- Front body shell of a survey drone, 40 a year, flown in rain.
- Datum: rotor centre on the ground; x starboard, y forward, z up, mm.
- Meets side panels at y 56: half-widths 150 at z 165, 145 at 118, 119 at 82, 110 at 76.
- Deck underside z 165; M3 at (±55,151), (±55,240), (±46,321), and mast screws (±14,347) pulling 75 N each.
- Belly plate and leg mount under z 76; M3 at (±66,76), (±16,104), (±14,309), (±14,335). The leg mount has a 7 mm drain hole at (0,329).
- 30 mm arms pivot at (±110,40,124) and swing from straight ahead to 48° outward. Their hinges stand on the belly plate; 11 mm feet at (±72.5,55) reach past the seam to y 60.5.
- Battery, 100 x 73, underside z 85, slides along y and must stop at y 237. Its rails, 11 mm wide and 3 mm thick, lie at x ±30 on z 81.7; M3 at y 72 and 220.
- Plug carriage straddles a 20 mm rib, top z 80; M3 clamp from below travels y 155 to 267.
- Nose bracket on y 375: M4 at x ±22, z 96 and 156; 12 mm socket at x -14, z 122.

Arm slots, a rib, stops and twenty screw bosses in one tub would need a mould with many slides. At 40 a year it is printed in nylon powder, with a 2 mm skin and brass inserts.

The arm slots are the swept path of a 33 mm bar, so a 30 mm arm has about 1.5 mm all round from folded to open. A 2 mm frame at y 151 stiffens the tub. Its window is 101.4 mm wide, 0.7 mm clear of the battery each side, and two pads hold the battery down with 0.8 mm of play.

The front bulkhead is 4 mm thick because the nose bracket hangs from it. A beam, 3 mm thick and 26 mm deep, crosses under the mast screws and takes their pull to the side walls. Two 6 mm stops catch the battery at y 237. A 7 mm drain in each closed bay of the keel empties the rain.

CAD program (FreeCAD, mm):

```python
"""Nose shell."""

from math import cos, radians, sin

import FreeCAD as App
import Part
from FreeCAD import Vector

M3_CLEAR = 3.4
M4_CLEAR = 4.5
M3_INSERT = 4
INSERT_BOSS = 8.5
PRINT_PLAY = 0.4  # across a sintered socket, or in a seam between two sintered pieces
DECK_Z = 165
BELLY_Z, BELLY_T = 74, 2
KEEL_Z = BELLY_Z + BELLY_T
SKIN, CHINE_Z, FLANGE_W, PAD_TOP, BOSS_Z = 2, 82, 8, 81.7, 158.5
WING_Y = 56
WAIST_Y = 127
NOSE_Y = 375
FLOOR_Y = 64
WING = (150, (145, 118), 119, 110)
NOSE_STATIONS = [(WING_Y, *WING), (WAIST_Y, 79, (80, 110), 57, 46), (310, 63, (57, 150), 54, 44), (NOSE_Y, 55.5, (55, 158), 54, 44)]
NOSE_DECK_SCREWS = [(55, 151), (55, 240), (46, 321)]
BELLY_SCREWS = [(66, 76), (16, 104)]
NOSE_FRAMES = [151]
FRAME_BRIDGE = 3
FRAME_PADS = (24, 36)
BULKHEAD_T, BEAM_T, BEAM_H, DRIVER_HOLE = 4, 3, 26, 8  # the beam under the deck carries the mast's rear screws; the front pair goes into the nose bracket
ARM_SLOT_D, SCOOP_D, SCOOP_ENDS, SCOOP_WAY = 33, 17, ((102, 89, 97), (81, 110, 94)), (6, 5, -5)
GUIDE_X = 30
GUIDE_W = 11
GUIDE_SCREWS = (72, 220)
KEEL_DRAIN_D, NOSE_DRAINS, LEG_DRAIN_Y = 7, (296, 356), 7  # rain that comes through the deck runs out of each bay of the keel
LEG_Y = 322
LEG_SCREW = (14, 13)
PIVOT_X = 110
PIVOT_Y = 40
ARM_Z = 124
ARM_ANGLE = 48
CORNERS = [(-1, 1), (1, 1), (1, -1), (-1, -1)]  # front left, front right, rear right, rear left
ARM_D = 30
MAST_SCREW = (14, 347)
PAYLOAD_SCREWS = [(x, z) for z in (96, 156) for x in (-22, 22)]
SOCKET_AT = (-14, 122)
SOCKET_D = 12
PACK_W = 100
PACK_PLAY = 0.7
PACK_FRONT = 215
TRIM, PACK_STOP, PACK_STOP_T, PACK_STOP_AT = (-90, 20), 22, 6, (37, 100)  # the trim sets the balance, from the small camera to the full payload
TRACK_W = 20
TRACK_TOP = 80
DOCK_Y = (5.5, 50)
DOCK_SCREW_Y = 30
Y = Vector(0, 1, 0)
Z = Vector(0, 0, 1)


def both(points):
    """Points on the starboard side, and their mirror images."""
    return [(side * x, *rest) for x, *rest in points for side in (-1, 1)]


def four(x, y):
    return [(sx * x, sy * y) for sx, sy in CORNERS]


def about_y(half):
    """A closed outline from its starboard half."""
    return [*half, *[(-x, y) for x, y in reversed(half)]]


def polygon(points):
    return Part.makePolygon([*points, points[0]])


def rods(points, way, d, length):
    """Round bosses or holes, from each point along way."""
    return [Part.makeCylinder(d / 2, length, Vector(*p), way) for p in points]


def holes(points, z, d, depth):
    """Holes down from z; a negative depth goes up."""
    return rods([(x, y, z) for x, y in points], Z * -1 if depth > 0 else Z, d, abs(depth))


def bosses(points, z, d, height):
    return rods([(x, y, z) for x, y in points], Z, d, height)


def block(xs, ys, zs):
    spans = (xs, ys, zs)
    return Part.makeBox(*[abs(b - a) for a, b in spans], Vector(*[min(span) for span in spans]))


def slot(a, b, d, way):
    """A slot with its end centres at a and b, extruded along way."""
    along = (b - a).normalize() * (d / 2)
    aside = way.cross(along).normalize() * (d / 2)
    wire = Part.Wire([
        Part.Arc(a + aside, a - along, a - aside).toShape(),
        Part.LineSegment(a - aside, b - aside).toShape(),
        Part.Arc(b - aside, b + along, b + aside).toShape(),
        Part.LineSegment(b + aside, a + aside).toShape(),
    ])
    return Part.Face(wire).extrude(way)


def top_bosses():
    """Inserts under the deck."""
    return both([*NOSE_DECK_SCREWS, MAST_SCREW])


def keel_bosses():
    """Inserts that open downward, for belly plate and leg mount."""
    return both(BELLY_SCREWS) + leg_screws()


def leg_screws():
    return [(x, LEG_Y + y) for x, y in four(*LEG_SCREW)]


def keel_drains():
    """One in each closed bay; the bay over the leg mount drains through the mount, beside its web."""
    return [(0, y) for y in (*NOSE_DRAINS, LEG_Y + LEG_DRAIN_Y)]


def guide_bosses():
    return both([(GUIDE_X, y) for y in GUIDE_SCREWS])


def hull(stations, wall=0):
    """The fuselage through its stations; with a wall, the room inside it, open at the top."""
    sections = []
    for y, top, (shoulder, shoulder_z), chine, keel in stations:
        side = wall * (1.5 if y == WING_Y else 1.2 if y == WAIST_Y else 1)  # slanted walls keep their thickness
        half = [(keel - side / 3, KEEL_Z + wall), (chine - side, CHINE_Z + wall / 2), (shoulder - side, shoulder_z), (top - side, DECK_Z)]
        sections.append(polygon([Vector(x, y, z) for x, z in about_y(half)]))
    return Part.makeLoft(sections, True, True).removeSplitter()


def top_flange(stations):
    """The rim that the deck lies on."""
    outer, inner = [
        Part.Face(polygon([Vector(x, y, DECK_Z - SKIN) for x, y in about_y([(top - inset, y) for y, top, *_ in stations])])).extrude(Z * SKIN)
        for inset in (1, FLANGE_W)
    ]
    return outer.cut(inner)


def arm_sweep(side):
    """The room that one arm passes through as it folds."""
    reach, pivot = 90, Vector(side * PIVOT_X, PIVOT_Y, ARM_Z)
    ways = [Vector(side * sin(radians(a)), cos(radians(a)), 0) for a in (0, ARM_ANGLE)]
    up = Z * (ARM_SLOT_D / 2)
    profile = Part.Face(polygon([pivot - up, pivot + Y * reach - up, pivot + Y * reach + up, pivot + up]))
    sweep = profile.revolve(pivot, Z * -side, ARM_ANGLE)
    return sweep.multiFuse([Part.makeCylinder((ARM_SLOT_D - 0.2) / 2, reach, pivot, way) for way in ways]).removeSplitter()


def mast_beam(y):
    return block((-PACK_W, PACK_W), (y - BEAM_T / 2, y + BEAM_T / 2), (DECK_Z - BEAM_H, DECK_Z))


def dock_track(fittings):
    """The rib that the dock straddles, and the two stops of the pack beside it."""
    free, stop = GUIDE_X - GUIDE_W / 2, PACK_FRONT + PACK_STOP
    ends = (PACK_FRONT + TRIM[0] + DOCK_Y[0], stop + DOCK_Y[1])
    fittings = fittings.cut(block((-free, free), ends, (KEEL_Z, PAD_TOP)))
    added = [block((-TRACK_W / 2, TRACK_W / 2), ends, (KEEL_Z, TRACK_TOP))]
    for side in (-1, 1):
        added.append(block((side * PACK_STOP_AT[0], side * PACK_W), (stop, stop + PACK_STOP_T), (KEEL_Z, PACK_STOP_AT[1])))
    return fittings.multiFuse(added)


def shell(stations, frames):
    """A tub with its frames, flange and bosses, and the slots of two arms."""
    added = []
    for y in frames:
        frame = block((-PIVOT_X, PIVOT_X), (y - SKIN / 2, y + SKIN / 2), (KEEL_Z, DECK_Z))
        added.append(frame.cut(block((-PACK_W / 2 - PACK_PLAY, PACK_W / 2 + PACK_PLAY), (y - SKIN, y + SKIN), (PAD_TOP, DECK_Z - FRAME_BRIDGE))))
        for side in (-1, 1):
            added.append(block([side * x for x in FRAME_PADS], (y - SKIN, y + SKIN), (BOSS_Z, DECK_Z)))
    for x, y in top_bosses():
        added.append(block((x, 2 * x), (y - SKIN, y + SKIN), (BOSS_Z, DECK_Z)))
    added += bosses(top_bosses(), BOSS_Z, INSERT_BOSS, DECK_Z - BOSS_Z)
    added += bosses(keel_bosses() + guide_bosses(), KEEL_Z, INSERT_BOSS, PAD_TOP - KEEL_Z)
    for dy in (-LEG_SCREW[1], LEG_SCREW[1]):
        added.append(block((-PIVOT_X, PIVOT_X), (LEG_Y + dy - SKIN, LEG_Y + dy + SKIN), (KEEL_Z, PAD_TOP)))
    added.append(block((-PACK_W, PACK_W), (NOSE_Y - BULKHEAD_T, NOSE_Y), (KEEL_Z, DECK_Z)))  # bulkhead
    fittings = dock_track(top_flange(stations).multiFuse(added))
    fittings = fittings.fuse(mast_beam(MAST_SCREW[1])).removeSplitter()

    room = hull(stations, SKIN).cut(fittings)
    tub = hull(stations).cut(room).removeSplitter()
    tub = tub.cut(block((-100, 100), (0, FLOOR_Y), (KEEL_Z, KEEL_Z + 2 * SKIN)))  # room for the hinge feet
    for side in (-1, 1):
        tub = tub.cut(arm_sweep(side))
        tub = tub.cut(block((side * (PIVOT_X + ARM_D), side * 2 * PIVOT_X), (0, WAIST_Y), (ARM_Z - ARM_D / 2 - 0.5, ARM_Z + ARM_D / 2 + 0.5)))  # the slot is open to the seam
        a, b, way = [Vector(side * x, y, z) for x, y, z in (*SCOOP_ENDS, SCOOP_WAY)]
        normal = (b - a).cross(way).cross(b - a).normalize()
        tub = tub.cut(slot(a - normal * 6, b - normal * 6, SCOOP_D, normal * 12))
    drilled = holes(top_bosses(), DECK_Z, M3_INSERT, DECK_Z - BOSS_Z)
    drilled += holes(keel_bosses(), PAD_TOP, M3_INSERT, PAD_TOP - KEEL_Z)
    drilled += holes(guide_bosses(), PAD_TOP, M3_INSERT, PAD_TOP - KEEL_Z)
    drilled += holes(keel_drains(), KEEL_Z, KEEL_DRAIN_D, -SKIN)
    return tub.cut(drilled)


part = shell(NOSE_STATIONS, NOSE_FRAMES)
slot_y = PACK_FRONT + DOCK_SCREW_Y + (TRIM[0] + PACK_STOP) / 2
slot_half = (PACK_STOP - TRIM[0] + 3 - M3_CLEAR) / 2
part = part.cut(slot(Vector(0, slot_y - slot_half, KEEL_Z), Vector(0, slot_y + slot_half, KEEL_Z), M3_CLEAR, Z * (TRACK_TOP - KEEL_Z)))  # for the dock's screw
drilled = rods([(x, NOSE_Y, z) for x, z in PAYLOAD_SCREWS], Y * -1, M4_CLEAR, BULKHEAD_T)
drilled += rods([(x, MAST_SCREW[1] - INSERT_BOSS / 2, z) for x, z in PAYLOAD_SCREWS[2:]], Y, DRIVER_HOLE, INSERT_BOSS)
drilled += rods([(SOCKET_AT[0], NOSE_Y, SOCKET_AT[1])], Y * -1, SOCKET_D + PRINT_PLAY, BULKHEAD_T)

result = part.cut(drilled).removeSplitter()
Part.show(result)
```
